- Drive shaft of a washer's two-chain conveyor.
- Datum: machine centreline, drive side negative.
- Sprockets at ±616 mm, pitch radius 82.2 mm. Their hubs are bored 40 mm, reach from 579 to 623 mm and take keys 12 × 8 × 40 mm; both keyways must line up.
- Flange bearings, bore 30 mm, centred at ±816 mm; inner rings from 800 to 838 mm.
- A worm gearbox hangs on the shaft. Its hollow output, bore 28 mm with an 8 × 7 mm key, reaches from −975 to −855 mm and must be held endways.
- The shaft is put in endways, sprocket keys fitted, through 50 mm holes in the trough walls.
- Torque: 55 N m normally; at worst the motor's full 190 N m with one chain jammed, a pull of 2,311 N. The gearbox's 158 mm arm, at −855 mm, adds 1,203 N.
- 1.2 to 5.9 rpm; hot alkaline splashes.
- 40 a year.

A jam sizes this shaft, not normal running. The chain then loads the nearer bearing with 2,311 × 1,432 / 1,632 = 2,028 N, 200 mm from the sprocket. On the 40 mm body that is 76 MPa of bending at the keyway, or 81 MPa together with the torque. The torque alone gives 83 MPa at the 28 mm keyway, and with the arm's force, 39 mm outside the bearing's middle, 65 MPa in the journal.

I turn it from stainless 304 bar, 1,817 mm long, and mill the keyways. The two sprocket keyways lie in line. With its keys the body sweeps 47.5 mm and passes the 50 mm wall holes.

The body ends at ±795 mm, 5 mm inside the bearing rings, and steps down to 30 mm journals. On the drive side, a second step at −855 mm leads to the 28 mm end with an 80 mm keyway.

That step stops the gearbox's hollow shaft. The shaft ends 1 mm inside the hollow shaft's far end, so a washer on an M10 screw, in a thread 20 mm deep, pulls the gearbox tight against the step.

The part in build123d (millimetres):

```python
"""Head shaft."""

from build123d import *

SIDES = (1, -1)  # free side, drive side
EDGE = 1  # chamfer on turned pieces
COARSE = {5: 0.8, 6: 1, 8: 1.25, 10: 1.5, 12: 1.75, 16: 2}  # ISO 261 pitches
KEYS = {28: (8, 7, 4), 40: (12, 8, 5)}  # DIN 6885, by shaft: width, height, depth in the shaft
HALF = 800
TUBE_WALL = 2
SKIN = HALF - TUBE_WALL
SHAFT_D = 40
JOURNAL_D = 30
KEY_X = 601
KEY_L = 40
SHAFT_FIT = 0.02
GEAR_X = -915
GEAR_BORE = 28
GEAR_SLEEVE = 120
HEAD_END = SKIN + 45
GEAR_SHOULDER = GEAR_X + GEAR_SLEEVE / 2
GEAR_END = GEAR_X - GEAR_SLEEVE / 2 + 1
HEAD_SHOULDER = SKIN - 3
END_THREAD = 20


def along(x=0):
    """The plane at x, with y and z as its own axes."""
    return Plane.YZ.offset(x)


def level(z=0):
    return Plane.XY.offset(z)


def boss(plane, d, length, at=((0, 0),), bore=0, mode=Mode.ADD):
    with BuildSketch(plane) as s:
        with Locations(*at):
            Circle(d / 2)
            if bore:
                Circle(bore / 2, mode=Mode.SUBTRACT)
    extrude(s.sketch, amount=length, dir=plane.z_dir, mode=mode)


def drill(plane, d, depth, at=((0, 0),)):
    boss(plane, d, depth, at, mode=Mode.SUBTRACT)


def blind_thread(plane, d, depth):
    """A tapped hole along the plane's normal, with three pitches of core hole and the drill's point under it."""
    core, floor = round(d - COARSE[d], 1), depth + 3 * COARSE[d]
    drill(plane, d, depth)
    drill(plane, core, floor)
    with Locations(plane.offset(floor)):
        Cone(core / 2, 0, 0.3 * core, align=(Align.CENTER, Align.CENTER, Align.MIN), mode=Mode.SUBTRACT)


def rims(builder, d):
    return builder.edges().filter_by(GeomType.CIRCLE).filter_by(lambda edge: abs(2 * edge.radius - d) < 0.01).sort_by(Axis.Z)


def key_floor(d):
    return d / 2 - KEYS[d][2]


def keyways(driven):
    """(middle, length, width, height of the floor)"""
    seats = [(s * KEY_X, KEY_L, SHAFT_D) for s in SIDES] + [(GEAR_X, 2 * KEY_L, GEAR_BORE)] * driven
    return [(x, length, KEYS[d][0], key_floor(d)) for x, length, d in seats]


def cut_keyways(driven):
    for x, length, width, floor in keyways(driven):
        with BuildSketch(level(floor)) as s:
            with Locations((x, 0)):
                SlotOverall(length, width)
        extrude(s.sketch, amount=SHAFT_D / 2, mode=Mode.SUBTRACT)


def shaft_body(half):
    boss(along(-half), SHAFT_D - SHAFT_FIT, 2 * half)


def chamfer_shaft(builder):
    ends = builder.edges().filter_by(GeomType.CIRCLE).sort_by(Axis.X)
    chamfer([ends[0], ends[-1], *rims(builder, SHAFT_D - SHAFT_FIT)], EDGE)


with BuildPart() as p:
    shaft_body(HEAD_SHOULDER)
    boss(along(GEAR_SHOULDER), JOURNAL_D - SHAFT_FIT, HEAD_END - GEAR_SHOULDER)
    boss(along(GEAR_END), GEAR_BORE - SHAFT_FIT, GEAR_SHOULDER - GEAR_END)
    chamfer_shaft(p)
    cut_keyways(driven=True)
    blind_thread(along(GEAR_END), 10, END_THREAD)

result = p.part
```
